Wires and an air hose pass through the middle of a robot's elbow joint, inside a motor shaft that spins at 3,200 rpm. A tube fixed to the slowly turning output must keep them apart. It also carries the output's encoder ring. 150 a year.

From the bottom of its seat in the output flange, in mm:

- 0 to 26: seat, 25.1 across.
- 73 to 175: spinning shaft, bore 27, narrowed to 25.6 from 98 to 113.
- 178.6 to 182.6: encoder ring, bore 25.04, held by an M2 set screw.
- 185.6: underside of a circuit board.
- Lines inside: a 6 mm hose, two 3 mm wires and a 3 mm cable, in a bundle about 14 across. They twist as the joint turns by up to 150° either way.
- The lines may drag sideways at the open end with 10 N.

The seats call for 25 mm outside, and the twisting bundle wants a wide bore. Stock aluminium tube of 25 x 1.5 mm gives 22 mm inside for a 14 mm bundle. It is sawn to 182.6 mm. That ends flush with the encoder ring and 3 mm under the board.

Sawing alone won't do. It leaves square edges, and at the open end the twisting lines would chafe on one. So the bore's edge there is rounded by 0.5 mm, and both ends are deburred. Drawn tube can also come about 0.1 mm over size, while the encoder ring leaves only 0.04 mm. An oversize tube is skimmed to 25.0 mm over the 26 mm of the seat and the last 10 mm at the open end.

The tube is glued into the flange over 26 mm and stands free for the other 157. What matters is that it never touches the shaft, where the gap narrows to 0.3 mm. A 10 N drag at the open end bends it by 10 x 157³ / (3 x 69,000 x 7,680) = 0.02 mm, and less at the narrow place. A thinner wall would gain little room and give the ring's set screw less to press on.

Straightness matters more than strength: bow and a crooked bond together must stay inside that 0.3 mm. The seat alone doesn't ensure it. Its 0.1 mm of play over 26 mm lets the tube stand off by 0.1 x 113 / 26 - 0.05 = 0.38 mm at the end of the narrow place, where it would rub on the shaft. So a jig holds the open end within 0.1 mm of the flange's axis while the glue sets. The bond then takes at most 0.08 mm there, the drag 0.02 and an oversize tube 0.05. The shaft itself can sit 0.1 mm off the flange's axis, since five fits lie between them, each with 0.02 mm to either side. That leaves 0.05 mm for bow, so each tube is rolled on a surface plate before it is skimmed or glued, and left out if a 0.05 mm feeler passes under it.

The part in FreeCAD (millimetres):

```python
"""Medium cable tube. z = 0 is the face of the link, 12 mm below the bottom of the tube's seat. A jig centres the open end while the glue sets."""

import FreeCAD as App
import Part
from FreeCAD import Vector

BOARD_T = 1.6
PILLAR_LOW = 7


class Drive:
    """One size of hollow joint, along z from the face of the link that it turns"""

    def __init__(self, race, disc, cup, tube, motor, brake):
        self.race = race  # crossed roller bearing: bore, roller circle, outside, width
        self.disc = disc  # output flange: diameter, thickness
        self.cup = cup  # flexspline: diameter, length
        self.tube = tube  # cable tube: diameter, wall
        self.motor = motor  # stator, rotor, stack, end winding
        self.brake = brake  # height, N m

    race_top = property(lambda s: s.race[3] + SEAM)
    ring_top = property(lambda s: s.race_top + SEAM)
    cup_foot = property(lambda s: s.ring_top + s.disc[1])
    gear_top = property(lambda s: s.cup_foot + s.cup[1])
    front_z = property(lambda s: s.gear_top + PILOT + SEAL_W)
    wall_top = property(lambda s: s.front_z + BALL_W)
    stack_z = property(lambda s: s.wall_top + 2 + s.motor[3])
    stack_top = property(lambda s: s.stack_z + s.motor[2])
    can_top = property(lambda s: s.stack_top + s.motor[3] + 5)
    shield_top = property(lambda s: s.can_top + 7)
    brake_top = property(lambda s: s.shield_top + s.brake[0])
    reader_z = property(lambda s: s.brake_top + PILLAR_LOW)


SEAM = 1
PILOT = 3
SEAL_W = 5
BALL_W = 7
RING_H = 4
MOUTH_R = 0.5  # rounds the bore's edge at the open end, where the lines twist and drag
MEDIUM = Drive(race=(64, 96, 135, 20), disc=(95, 13), cup=(102, 53), tube=(25, 1.5), motor=(85, 56, 34, 5), brake=(20, 5))


def ring(outside, bore, z0, z1):
    base = Vector(0, 0, z0)
    return Part.makeCylinder(outside / 2, z1 - z0, base).cut(Part.makeCylinder(bore / 2, z1 - z0, base))


def tube_span(d):
    return d.ring_top - 10, d.reader_z + BOARD_T + 1 + RING_H


d = MEDIUM

z0, z1 = tube_span(d)
part = ring(d.tube[0], d.tube[0] - 2 * d.tube[1], z0, z1)
rims = [e for e in part.Edges if isinstance(e.Curve, Part.Circle) and abs(e.CenterOfMass.z - z1) < 1e-4]
result = part.makeFillet(MOUTH_R, [min(rims, key=lambda e: e.Curve.Radius)])
Part.show(result)
```
